We need a cover for the air intake at the front of a refrigerated bath. It keeps the dust filter in place and comes off by hand, about once a month, for washing the filter.

Take the centre of the intake as origin. The opening in the flat cabinet front is 134 mm wide and 188 mm high. M4 threads for hand screws with 16 mm heads sit at 78 mm to the left and right, at mid-height. The filter, 129.6 × 188 × 12 mm, lies loose in the opening with its face flush with the cabinet; the condenser's fins are behind it.

The fan draws up to 160 m³/h through here. A 12 mm finger must not get in. The cabinet front is flat for 100 mm to each side of the origin and 107 mm below it. Make 1,500 a year for room air and occasional splashes.

The filter is flush with the cabinet, so a flat plate is enough to hold it in. I punch the plate from 1.2 mm DC01 and powder-coat it; there is nothing to fold.

At 174 × 202 mm it overlaps the opening by 20 mm at the sides, where the screws are, and by 7 mm above and below. Two 4.5 mm holes take the M4 hand screws.

Air passes through 46 slots of 64 × 4 mm in two columns. They spread over 132 × 180 mm, nearly the whole opening, so most of the filter is used. Their open area is 116 cm², and 160 m³/h goes through at 160 / 3,600 / 0.0116 = 3.8 m/s. A width of 4 mm keeps out a 12 mm finger. The webs between the rows are 4 mm too, and so is the rib between the columns.

The part in FreeCAD (millimetres):

```python
"""Grille."""

import FreeCAD as App
import Part
from FreeCAD import Vector

CASE_T = 1.2
SLOT_L = 64
SLOT_W = 4
SLOT_PITCH = 8
INTAKE_H = 188
GRILLE_SPAN = 156
CLEAR_M4 = 4.5


def slot(x, y):
    r = SLOT_W / 2
    c = SLOT_L / 2 - r
    p1, p2 = Vector(x - c, y - r, 0), Vector(x + c, y - r, 0)
    p3, p4 = Vector(x + c, y + r, 0), Vector(x - c, y + r, 0)
    wire = Part.Wire([
        Part.LineSegment(p1, p2).toShape(),
        Part.Arc(p2, Vector(x + c + r, y, 0), p3).toShape(),
        Part.LineSegment(p3, p4).toShape(),
        Part.Arc(p4, Vector(x - c - r, y, 0), p1).toShape(),
    ])
    return Part.Face(wire).extrude(Vector(0, 0, CASE_T))


width = GRILLE_SPAN + 18
height = INTAKE_H + 14
grille = Part.makeBox(width, height, CASE_T, Vector(-width / 2, -height / 2, 0))
grille = grille.makeFillet(3, [e for e in grille.Edges if e.BoundBox.ZLength > CASE_T / 2])

cuts = []
for side in (-1, 1):
    for row in range(23):
        cuts.append(slot(side * (SLOT_L + SLOT_W) / 2, (row - 11) * SLOT_PITCH))
    cuts.append(Part.makeCylinder(CLEAR_M4 / 2, CASE_T, Vector(side * GRILLE_SPAN / 2, 0, 0)))

result = grille.cut(cuts)
Part.show(result)
```
